A motor's power lead passes through a short threaded neck and is sealed there by a rubber bush. This part tightens the seal by hand. Distances are from the neck's open end.

- Neck: M11 x 0.75 male thread from 2.3 to 6.0 mm back; plain 9.9 mm tip ahead of it. A rib begins 7.6 mm back.
- Bush: 8.2 mm across, standing 2.2 mm out of the neck, then tapering to 6.4 mm over another 0.6. It should be pressed in by 0.3 mm, with some travel left for retightening.
- Lead: 5.8 mm, must not be chafed.
- Lead axis 10.8 mm above the motor's flat top, where fingers have to reach.
- Splashes, oil, warm surroundings.
- 20,000 a year.

Fingers turn it and rubber pushes back, so nylon is strong enough. I mould PA6 and tap the thread afterwards, which spares the mould an unscrewing core.

The grip is 13.4 mm across with 36 fine ribs over about 6 mm, then it tapers to 9.6 mm at the nose. Overall it is 10 mm long. That leaves 4.1 mm over the motor's top.

Inside, the first 0.8 mm is plain, so the nut centres itself before the thread bites. The M11 x 0.75 thread runs on to 5.6 mm and overlaps the neck's thread by 3.2 mm, about four turns. Behind it an 8.2 mm pocket takes the bush's end. A cone closes from there to a 6.4 mm hole and pushes the rubber both back and inward onto the lead. With the bush pressed by 0.3 mm, 0.5 mm of travel is left before the neck bottoms. The lead has 0.3 mm of room all round. But it bends as it leaves the nose, and a square edge on the hole would chafe it there. So that edge has a radius of 0.8 mm, which takes 0.8 mm of the hole's last, straight 1.2 mm and half of the nose's 1.6 mm wide face.

The model, in build123d:

```python
"""Gland nut. Its mouth is at z = 0 and its nose points up; with the bush pressed by 0.3, the neck's open end is at z = 6.3."""

import math
from build123d import *

POWER_LEAD = 5.8
GLAND_D = 11
GLAND_PITCH = 0.75
GLAND_BORE = 8.2
NUT_MOUTH = 0.8  # the nut's mouth is plain, so it can be tightened 0.5 further
NUT_LONG = 10
NUT_GRIP = 6
NUT_D = 13.4
NUT_NOSE = 9.6
NUT_RIBS = 36
NUT_CHAMFER = 0.5
NUT_LIP = 0.8  # radius of the hole's outer edge, where the lead bends away
UP = (Align.CENTER, Align.CENTER, Align.MIN)


def polar(radius, angle):
    return radius * math.cos(math.radians(angle)), radius * math.sin(math.radians(angle))


def outline(points, plane=Plane.XY):
    """A polygon; a point's third number rounds it."""
    with BuildSketch(plane) as sketch:
        Polygon(*[p[:2] for p in points], align=None)
        for radius in sorted({p[2] for p in points if len(p) > 2 and p[2]}):
            spots = [p[:2] for p in points if p[2:] == (radius,)]
            fillet([v for v in sketch.vertices() if any(math.dist((v.X, v.Y), s) < 1e-4 for s in spots)], radius)
    return sketch.sketch


def profile(points):
    """Half a section, as (radius, z) points, to revolve about z."""
    return outline(points, Plane.XZ)


NUT_THREAD, NUT_BORE, NUT_POCKET, NUT_CONE, NUT_HOLE = 5.6, 6.8, 8.2, 8.8, POWER_LEAD + 0.6


def nut_moulding():
    crest, root, step, core = NUT_D / 2, NUT_D / 2 - 0.25, 360 / NUT_RIBS, (GLAND_D - GLAND_PITCH) / 2
    with BuildPart() as nut:
        extrude(outline([polar(r, step * (k + f)) for k in range(NUT_RIBS) for r, f in ((root, 0), (crest, 0.3), (crest, 0.7))]), NUT_LONG, taper=0.6)
        revolve(profile([(0, 0), (crest - NUT_CHAMFER, 0), (crest + NUT_CHAMFER, 2 * NUT_CHAMFER), (crest + NUT_CHAMFER, NUT_GRIP - 0.3), (crest, NUT_GRIP - 0.3), (NUT_NOSE / 2, NUT_LONG), (0, NUT_LONG)]), Axis.Z, mode=Mode.INTERSECT)
        revolve(profile([(0, 0), (GLAND_D / 2 + 0.1, 0), (GLAND_D / 2 + 0.1, NUT_MOUTH), (core, NUT_MOUTH), (core, NUT_BORE), (GLAND_BORE / 2 + 0.1, NUT_BORE), (GLAND_BORE / 2, NUT_POCKET),
                         (NUT_HOLE / 2, NUT_CONE), (NUT_HOLE / 2, NUT_LONG), (0, NUT_LONG)]), Axis.Z, mode=Mode.SUBTRACT)
        fillet(nut.faces().sort_by(Axis.Z)[-1].inner_wires()[0].edges(), NUT_LIP)
    return nut.part


with BuildPart() as nut:
    add(nut_moulding())
    Cylinder(GLAND_D / 2, NUT_THREAD, align=UP, mode=Mode.SUBTRACT)  # M11 x 0.75

result = nut.part
```
